Two valves stand on a pressure cooker's lid, and each is fastened from the food side by one of these. It also keeps food out of the valve. Depths are from the lid's underside.

- Valve shank: M12 × 1, passing a 12.2 mm hole. It is plain to depth 1.5 and ends at 14.5, with a 6 mm steam bore.
- A 12 × 1.5 O-ring on the plain shank must seal the hole at 100 kPa.
- One valve has a 4 mm seat further up. Any grain that enters must be small enough to pass this seat once the closing pin above it is taken off, and the cook must then be able to look straight through that valve.
- The lid gives a level seat 19.7 mm across under one valve and a slightly hollow one under the other.
- Food, salt, 125 °C, washing; tightened with a spanner.
- 60,000 a year.

Fastening, sealing and straining fit in one cap nut, turned from 19 mm hexagon bar in aluminium 6061-T6. It is 22 mm long.

Its mouth is a 90° cone, 2.05 mm deep. As the nut seats on the lid, the cone presses the O-ring against both lid and shank, squeezing it by about a fifth. The thread runs to depth 16, past the end of the shank.

Six 2.5 mm holes are drilled through the flats at depth 18, below the shank's end, so that the steel does not cover them. Together they give 29 mm², as much as the 6 mm bore, and they still pass steam if some clog. A 3 mm hole in the floor lies on the axis, for looking and rodding through; it also drains the nut. Every hole is smaller than the 4 mm seat, so a grain that gets in can be cleared through it with the pin off.

CAD program (OpenSCAD, mm):

```openscad
/*
Vent nut. A cap nut with six strainer holes, and a seventh to look, rod and drain through; origin in its mouth, which seats on the lid.
*/

$fn = 96;

SHANK_D = 12;
GLAND = 2.05;
VENT_NUT_AF = 19;
VENT_NUT_H = 22;
VENT_NUT_TAP = 16;
VENT_NUT_BORE = 20;
STRAINER_D = 2.5;
STRAINER_Z = 18;
STRAINER_ANGLES = [30, 90, 150];
SIGHT_D = 3;

eps = 0.01;


// The cone of 30 degrees that takes a hexagon's corners off.
module hexagon_chamfer(across, low, high) {
    rise = 0.12 * across * tan(30);
    rotate_extrude()
        polygon([
            [0, low],
            [0.48 * across, low],
            [0.6 * across, low + rise],
            [0.6 * across, high - rise],
            [0.48 * across, high],
            [0, high]
        ]);
}

module hexagon(across, low, high) {
    intersection() {
        translate([0, 0, low])
            cylinder(h = high - low, d = across / cos(30), $fn = 6);
        hexagon_chamfer(across, low, high);
    }
}

// A round hole from the mouth down.
module hole(d, depth) {
    translate([0, 0, -depth])
        cylinder(h = depth + eps, d = d);
}


difference() {
    hexagon(VENT_NUT_AF, -VENT_NUT_H, 0);

    hole(SHANK_D, VENT_NUT_TAP);
    translate([0, 0, -GLAND])
        cylinder(h = GLAND + eps, r1 = SHANK_D / 2, r2 = SHANK_D / 2 + GLAND + eps);
    hole(SHANK_D - 1, VENT_NUT_BORE);
    hole(SIGHT_D, VENT_NUT_H + eps);

    for (angle = STRAINER_ANGLES)
        translate([0, 0, -STRAINER_Z])
            rotate([0, 90, angle])
                cylinder(h = 2 * VENT_NUT_AF, d = STRAINER_D, center = true);
}
```
